A gear barrel is open at its motor end, where three plastic planet gears could slide out. This piece closes it and gives the gears a face to run against. Datum: the barrel's rear face, with positions measured rearward.

- Barrel: the piece lies on the rear face inside a skirt of 54 mm bore. Four M3 screws pass through it on a 48 mm circle at 45°, with 5.5 mm heads.
- Planets: 16 mm across, centres on a 24.45 mm circle, ending 0.14 mm ahead of the datum. Straight teeth, so no steady thrust.
- A motor pinion, 11.7 mm across, passes through the centre during assembly and turns there.
- The next housing begins 0.7 mm behind the datum, with slots 3.3 mm deep for the 3 mm high screw heads.
- Greased, 400 a year.

Only 0.7 mm of length is free, so this is a sheet part: hardened spring steel strip, 0.46 mm thick, cut by laser. Hard strip gives the plastic gears a smooth face that they don't wear, and it needs no heat treatment after cutting. That leaves 0.24 mm to the next housing.

The outside is 53.6 mm, which drops into the 54 mm skirt and still lies under the whole of each screw head, whose edges reach 53.5 mm. The four 3.4 mm holes clear the M3 screws, so the barrel's own screws hold the washer.

The centre hole is 12.5 mm. It passes the 11.7 mm pinion with 0.4 mm a side, yet covers the planets from just outside the pinion to their outer teeth. The planets sweep across this hole's edge, where a burr from the laser would shave them, so the washer is deburred on both faces after cutting, as a note in the model says. Either face can then lie against the gears.

The model, in build123d:

```python
"""End washer."""

import math
from build123d import *

CLEAR = {2.5: 2.9, 3: 3.4, 4: 4.5}
WASHER_T, WASHER_BORE, END_WASHER_D = 0.46, 12.5, 53.6
BARREL_SCREWS = (48, 4, 45)
UP = (Align.CENTER, Align.CENTER, Align.MIN)


def polar(radius, degrees):
    return radius * math.cos(math.radians(degrees)), radius * math.sin(math.radians(degrees))


def spots(circle, turn=0):
    d, count, first = circle
    return [polar(d / 2, first + turn + 360 * k / count) for k in range(count)]


def around(circle, z, facing=Rot(0, 0, 0), turn=0):
    return [Pos(x, y, z) * facing for x, y in spots(circle, turn)]


# Deburr both faces after laser cutting: the plastic planets sweep across the centre hole's edge.
with BuildPart() as washer:
    Cylinder(END_WASHER_D / 2, WASHER_T, align=UP)
    Hole(WASHER_BORE / 2)
    with Locations(around(BARREL_SCREWS, 0)):
        Hole(CLEAR[3] / 2)

result = washer.part
```
